This piece supports the side of a screwed-down deck cover on an outdoor cargo carrier. Distances are from the vertical face of the frame tube that holds it, and from the deck surface.

- The 4 mm cover lies flush with the deck and is held 1.5 mm above this piece, whose top is therefore 5.5 mm down.
- Its M6 screw stands 14 mm from the tube face, midway along.
- A soft seal 8 mm wide runs from 22 to 30 mm out.
- Two cross ledges, already in place, leave 260 mm between them.
- A person's foot near the cover's edge is shared with the deck and the other screws; take 600 N at this screw.
- 240 needed a year.

The seal has to be supported out to 30 mm, so 30 mm flat bar is wide enough with no cutting along its length. At 260 mm it would have no play between the cross ledges, which are already fixed, and a bar sawn a little long wouldn't go in. So it is 259 mm long, give or take 0.5. The joints left at its ends, 1.5 mm at most together, are then welded shut from below, which closes the frame and gives the seal an unbroken seat.

The foot load bends it about the weld: 600 x 14 = 8.4 N m. Taken over some 41 mm of length, 3 mm of S235 sees about 137 MPa. Three millimetres is too thin for a lasting M6 thread, so a 9.2 mm hole takes a flat-headed rivet nut, whose head also sets how far the seal is squeezed. The hole is 1 mm off the bar's centre line, to meet the cover's screw.

CAD program (build123d, mm):

```python
"""Short ledge. The origin is the bar's middle: x runs along it, the tube's face is at y = 15 and the deck's surface at z = 7."""

from collections import namedtuple
from build123d import *

DECK_L = 2000
TUBE = 40
NUT_HOLE = 9.2  # 9 once it is coated
HALF = TUBE / 2
HULL_X = 400
END_U, LOWER_U = DECK_L / 2 - HALF, 620  # ends of the upper and the lower hull
INSIDE_W = 2 * (HULL_X - HALF)
STEP_L = END_U - LOWER_U - TUBE
LEDGE_W, LEDGE_T = 30, 3  # the covers lie on these
LEDGE_PLAY = 1  # lets the bar in between the cross ledges; its end joints are welded shut
COVER_SCREW_X = 366
ON_BASE = (Align.CENTER, Align.CENTER, Align.MIN)
Drilling = namedtuple("Drilling", "at along d depth tapped sink", defaults=[False, 0])  # tapped holes are drawn at their thread's size


def drilled(holes):
    """The room that a list of drillings takes."""
    with BuildPart() as room:
        for hole in holes:
            with Locations(Plane(origin=hole.at, z_dir=hole.along).location):
                Cylinder(hole.d / 2, hole.depth, align=ON_BASE)
                if hole.sink:
                    Cone(hole.sink / 2, hole.d / 2, (hole.sink - hole.d) / 2, align=ON_BASE)
    return room.part


def ledge_hole(x, y=0):
    return Drilling((x, y, LEDGE_T / 2), (0, 0, -1), NUT_HOLE, LEDGE_T)


Flat = namedtuple("Flat", "length holes w h")
SHORT_LEDGE = Flat(STEP_L - 2 * LEDGE_W - LEDGE_PLAY, [ledge_hole(0, COVER_SCREW_X - (INSIDE_W - LEDGE_W) / 2)], LEDGE_W, LEDGE_T)
stock = SHORT_LEDGE

with BuildPart() as bar:
    Box(stock.length, stock.w, stock.h)
    if stock.holes:
        add(drilled(stock.holes), mode=Mode.SUBTRACT)

result = bar.part
```
